This part closes a drone's arm from below and is also its leg. Origin on the hinge axis, x along the arm, z up from the floor. The arm's rim, at z = 25.5, is a bar 16.8 mm wide with a drum of 30.8 mm at x = 46.5. An 8.8 mm sleeve at x = 0 reaches down to z = 23.3. Bosses of 3.7 mm for 1.7 mm screws end at z = 25.9, at (21, 0) and (48.5, ±10.4). An 8 mm motor at x = 32.3 ends at z = 18.3; it needs support and air. Under it goes a rubber foot, 2.2 mm high, with a 4 mm neck. A lens of 17.9 × 4.9 mm looks outward and down, centred at (51.8, 0, 15.1) and 44° to the floor. The drum's end has a notch, 16.2 mm wide up to z = 30, for a guard's tongue of 10 × 1.5 mm. At the root the rim has a square heel, out to (-6.6, -8.4), which stops the open arm. Four wires, up to 0.8 mm thick, come in past the sleeve on its +y side, where their way must stay open while the arm folds by 100°. A fork in the arm grips them at (21, -6.2), from z = 25.15 up, and they run on to the motor and the light behind the lens. A crooked landing puts 1.6 N on one leg. Yearly: 200,000.

One ABS moulding with 1 mm walls makes both the cover and a hollow leg, 12.2 mm wide at its top, round behind the motor and slanted at 44° in front for the lens.

Location comes from two places. A hole with 0.1 mm of play fits the hinge sleeve, and the boss at (48.5, 10.4) enters a cup that stops the part turning about it. The three screw heads sit in recesses, on 1 mm of material.

Three ribs rise from the leg's floor to 0.02 mm under the motor, so it can't slip down. The foot's neck snaps into a 4 mm hole below them.

Four slits, 0.8 mm wide, let the motor's cooling air out through the leg's sides. They run up through the cover's floor, with nothing above them, and narrow downward. So blades on the mould's core form them in the main pull, shutting against the cavity, and the mould needs no slides.

A tab fills the drum's notch, and a slot in its top edge, 10.6 × 1.8 mm, takes the guard's tongue.

CAD program (FreeCAD, mm):

```python
"""Leg A."""

import FreeCAD as App
import Part
from FreeCAD import Vector
import math

ARM_LENGTH = 46.5
WALL = 1.0
DRAFT = 1.5
RIB_DRAFT = 0.6
SHUT_DRAFT = 3  # edges of the notches in which core and cavity shut on each other
CLEAR = 1.9
RECESS = 3.6
BOSS = 4.0
HEEL = 6.6
SLEEVE = 8.8
PILOT_PLAY = 0.1
ARM_SEAM = 25.5
ARM_BOTTOM = 23.3
ARM_HALF = 8.4
ROOT_WALL = 1.8
POD = 30.8
POD_DECK = 35.3
ARM_SCREW_AT, POD_SCREW, COVER_HEAD_Z, COVER_BOSS_Z = 21, (2, 10.4), 24.9, 25.9
GUARD_HALF, GUARD_TOP, GUARD_SLOT_HALF, GUARD_SLOT_Z = 8.1, 30, 5.3, 28.2
WIRE_SILL, WIRE_GAP_END = 24.6, 7.5  # the wires' way is 4 wide at full fold
WIRE_LANE = -6.2
WIRE_Z = 26
WIRE_STACK = 1.7
LEG_WIDTH, LEG_END_Z, LEG_NOSE, LEG_SLOPE, LEG_CHAMFER = 12.2, 2.2, 13.8, 44, 1.6
SLIT_AT, SLIT_WIDTH, SLIT_END_Z = (-16.4, -11.2), 0.8, 11.5
LENS_LENGTH, LENS_WIDTH, LENS_DOWN, LENS_RIM, LENS_PROUD = 18, 5, 11.8, 1, 0.3
FOOT_PLUG = 4
MODULE = 0.4
PINION_TEETH = 9
WHEEL_TEETH = 62
CENTRES = MODULE * (PINION_TEETH + WHEEL_TEETH) / 2
MOTOR_AT = ARM_LENGTH - CENTRES
MOTOR = 8
MOTOR_LENGTH = 16
MOTOR_TOP = POD_DECK - WALL


def tan(angle):
    return math.tan(math.radians(angle))


def sin(angle):
    return math.sin(math.radians(angle))


def cos(angle):
    return math.cos(math.radians(angle))


def post(x, y, root, tip, d, draft=RIB_DRAFT):
    """A boss or core pin, d across at its tip, that widens toward its root."""
    height, base, way = abs(tip - root), Vector(x, y, root), Vector(0, 0, 1 if tip > root else -1)
    if not draft:
        return Part.makeCylinder(d / 2, height, base, way)
    return Part.makeCone(d / 2 + height * tan(draft), d / 2, height, base, way)


def rib(x0, x1, y0, y1, root, tip, draft=RIB_DRAFT):
    """A rib or slot with these sizes at its tip, that widens toward its root."""
    x0, x1, y0, y1 = min(x0, x1), max(x0, x1), min(y0, y1), max(y0, y1)

    def outline(z, more):
        a, b, c, d = x0 - more, x1 + more, y0 - more, y1 + more
        return Part.makePolygon([Vector(a, c, z), Vector(b, c, z), Vector(b, d, z), Vector(a, d, z), Vector(a, c, z)])

    return Part.makeLoft([outline(root, abs(tip - root) * tan(draft)), outline(tip, 0)], True, True)


def club(x0, r0, x1, r1, z):
    """The outline round two circles on the x axis, at the height z."""
    lean = (r0 - r1) / (x1 - x0)
    a, b = [[Vector(x + r * lean, side * r * math.sqrt(1 - lean ** 2), z) for side in (1, -1)] for x, r in ((x0, r0), (x1, r1))]
    return Part.Wire([Part.Arc(a[0], Vector(x0 - r0, 0, z), a[1]).toShape(), Part.LineSegment(a[1], b[1]).toShape(),
                      Part.Arc(b[1], Vector(x1 + r1, 0, z), b[0]).toShape(), Part.LineSegment(b[0], a[0]).toShape()])


def drawn(x0, r0, x1, r1, root, tip, draft=DRAFT):
    """A club outline, true at the height root, drawn to the height tip with draft."""
    less = abs(tip - root) * tan(draft)
    return Part.makeLoft([club(x0, r0, x1, r1, root), club(x0, r0 - less, x1, r1 - less, tip)], True, True)


def bevelled(solid, size):
    """The solid with a chamfer round its bottom."""
    return solid.makeChamfer(size, min(solid.Faces, key=lambda f: f.CenterOfMass.z).Edges)


COVER_SCREWS = [(ARM_SCREW_AT, 0), *[(ARM_LENGTH + POD_SCREW[0], side * POD_SCREW[1]) for side in (-1, 1)]]
LENS_PLANE = App.Placement(Vector(ARM_LENGTH + LEG_NOSE - LENS_DOWN * cos(LEG_SLOPE), 0, ARM_BOTTOM - LENS_DOWN * sin(LEG_SLOPE)),
                           App.Rotation(Vector(0, 1, 0), -LEG_SLOPE))


def arm_bar(wall=0):
    """The arm's beam from its seam to its lower face, or the channel inside it."""
    bar = drawn(0, ARM_HALF - wall * ROOT_WALL, ARM_LENGTH - 4, ARM_HALF - wall, ARM_SEAM, ARM_BOTTOM + wall, 1)
    return bevelled(bar, 0.7 - 0.5 * wall)


def pod_drum(top, wall=0):
    height = abs(top - ARM_SEAM)
    return Part.makeCone(POD / 2 - wall, POD / 2 - wall - height * tan(1.2), height,
                         Vector(ARM_LENGTH, 0, ARM_SEAM), Vector(0, 0, 1 if top > ARM_SEAM else -1))


def wire_gap(root, tip):
    """The opening in the arm's root through which the wires pass over the whole fold; it leaves the side wall a round end."""
    middle, back = ARM_HALF - ROOT_WALL / 2 + 0.1, WIRE_GAP_END + 1.3
    radius = (1.2 ** 2 + 1.3 ** 2) / (2 * 1.3)

    def outline(z, inset):
        x = back - inset
        half = math.sqrt((radius + inset) ** 2 - (x - WIRE_GAP_END - radius) ** 2)
        corners = [Vector(x, middle + half, z), Vector(x, 12 - inset, z), Vector(-12 + inset, 12 - inset, z),
                   Vector(-12 + inset, -3 + inset, z), Vector(x, -3 + inset, z), Vector(x, middle - half, z)]
        end = Part.Arc(corners[-1], Vector(WIRE_GAP_END - inset, middle, z), corners[0]).toShape()
        return Part.Wire(Part.makePolygon(corners).Edges + [end])

    return Part.makeLoft([outline(root, 0), outline(tip, abs(tip - root) * tan(SHUT_DRAFT))], True, True)


def leg_fin(wall=0):
    """The leg: round behind the motor, flat sides, and a slanted front with bevelled edges."""
    half = LEG_WIDTH / 2 - wall
    fin = drawn(MOTOR_AT, half, ARM_LENGTH + 25, half, ARM_BOTTOM + 0.2 + wall, LEG_END_Z + wall)
    behind = Part.makeBox(100, 100, 100, Vector(-50, -50, wall)).transformed(LENS_PLANE.toMatrix())
    fin = fin.common(behind).Solids[0]
    to_lens = LENS_PLANE.inverse()
    # the two long edges of the slanted front
    sides = [e for e in fin.Edges if e.Length > 20 and abs(to_lens.multVec(e.CenterOfMass).z - wall) < 0.001]
    return fin.makeChamfer(LEG_CHAMFER - 0.55 * wall, sides)


def lens_slot(length, width, z):
    """A face with round ends, z above the lens plane."""
    at = (length - width) / 2
    return Part.Face(club(-at, width / 2, at, width / 2, z)).transformed(LENS_PLANE.toMatrix())


def lens_window():
    return lens_slot(LENS_LENGTH, LENS_WIDTH, -1.5).extrude(LENS_PLANE.Rotation.multVec(Vector(0, 0, 3)))


def lens_rim():
    """The raised border of the lens; its sides lie along the mould's pull."""
    border = lens_slot(LENS_LENGTH + 2 * LENS_RIM + 0.4, LENS_WIDTH + 2 * LENS_RIM, -LENS_PROUD)
    return border.extrude(Vector(0, 0, 2 * LENS_PROUD / cos(LEG_SLOPE)))


def leg_slits(reach=LEG_WIDTH / 2 - 0.05):
    return [rib(ARM_LENGTH + x - SLIT_WIDTH / 2, ARM_LENGTH + x + SLIT_WIDTH / 2, side * 3, side * reach, ARM_SEAM, SLIT_END_Z) for x in SLIT_AT for side in (-1, 1)]


def make_leg_a():
    floor = ARM_BOTTOM + WALL
    # fills the pod's notch, and has the slot that a propeller guard plugs into
    tab = pod_drum(GUARD_TOP - 0.05)
    tab = tab.cut(post(ARM_LENGTH, 0, GUARD_TOP, ARM_SEAM, POD - 2 * WALL - 0.2))
    tab = tab.common(rib(ARM_LENGTH, ARM_LENGTH + 18, -GUARD_HALF + 0.1, GUARD_HALF - 0.1, ARM_SEAM, GUARD_TOP, SHUT_DRAFT))
    tab = tab.cut(rib(ARM_LENGTH, ARM_LENGTH + 18, -GUARD_SLOT_HALF, GUARD_SLOT_HALF, GUARD_TOP, GUARD_SLOT_Z))

    leg = arm_bar()
    for solid in (
        rib(-HEEL + 0.1, 0, -ARM_HALF + 0.04, -3.5, ARM_BOTTOM + 0.8, ARM_SEAM, -1),
        bevelled(pod_drum(ARM_BOTTOM), 0.9),
        leg_fin(),
        lens_rim(),
        rib(11.5, 15.5, -0.45, 0.45, ARM_BOTTOM, ARM_BOTTOM - 0.25),
    ):
        leg = leg.fuse(solid).removeSplitter()
    for solid in (arm_bar(WALL), bevelled(pod_drum(floor, WALL + 0.1), 0.35), leg_fin(WALL), wire_gap(ARM_SEAM + 1, WIRE_SILL)):
        leg = leg.cut(solid)

    added = [tab]
    for angle in (90, 180, 270):
        motor_rib = rib(MOTOR / 2 - 0.5, LEG_WIDTH / 2 - WALL + 0.1, -0.6, 0.6, LEG_END_Z + WALL / 2, MOTOR_TOP - MOTOR_LENGTH - 0.02)  # ribs under the motor
        motor_rib.rotate(Vector(0, 0, 0), Vector(0, 0, 1), angle)
        motor_rib.translate(Vector(MOTOR_AT, 0, 0))
        added.append(motor_rib)
    added += [post(x, y, floor - 0.2, COVER_BOSS_Z, RECESS + 1.8) for x, y in COVER_SCREWS[:-1]]
    added.append(rib(ARM_SCREW_AT - WALL / 2, ARM_SCREW_AT + WALL / 2, 0.7 - ARM_HALF, WIRE_LANE + 2, floor - 0.2, WIRE_Z - WIRE_STACK / 2))  # keeps the wires in the arm's fork
    # the last boss is a cup for the arm's, and clocks the leg about the hinge sleeve
    added.append(post(*COVER_SCREWS[-1], floor - 0.2, COVER_BOSS_Z + WALL, RECESS + 2.1))
    for solid in added:
        leg = leg.fuse(solid).removeSplitter()

    removed = [post(*COVER_SCREWS[-1], COVER_BOSS_Z + WALL, COVER_BOSS_Z, BOSS - 0.3 + PILOT_PLAY)]
    removed += [post(x, y, ARM_BOTTOM - 0.1, COVER_HEAD_Z, RECESS) for x, y in COVER_SCREWS]
    removed += [post(x, y, ARM_BOTTOM, COVER_BOSS_Z, CLEAR, 0) for x, y in COVER_SCREWS]
    removed += [post(0, 0, ARM_BOTTOM, floor, SLEEVE + PILOT_PLAY, 0), post(0, 0, floor + 0.1, floor - 0.35, SLEEVE - 0.1, 45)]
    removed += [post(MOTOR_AT, 0, 0, LEG_END_Z + 2, FOOT_PLUG, 0), lens_window(), *leg_slits()]
    for solid in removed:
        leg = leg.cut(solid)
    return leg.removeSplitter()


result = make_leg_a()
Part.show(result)
```
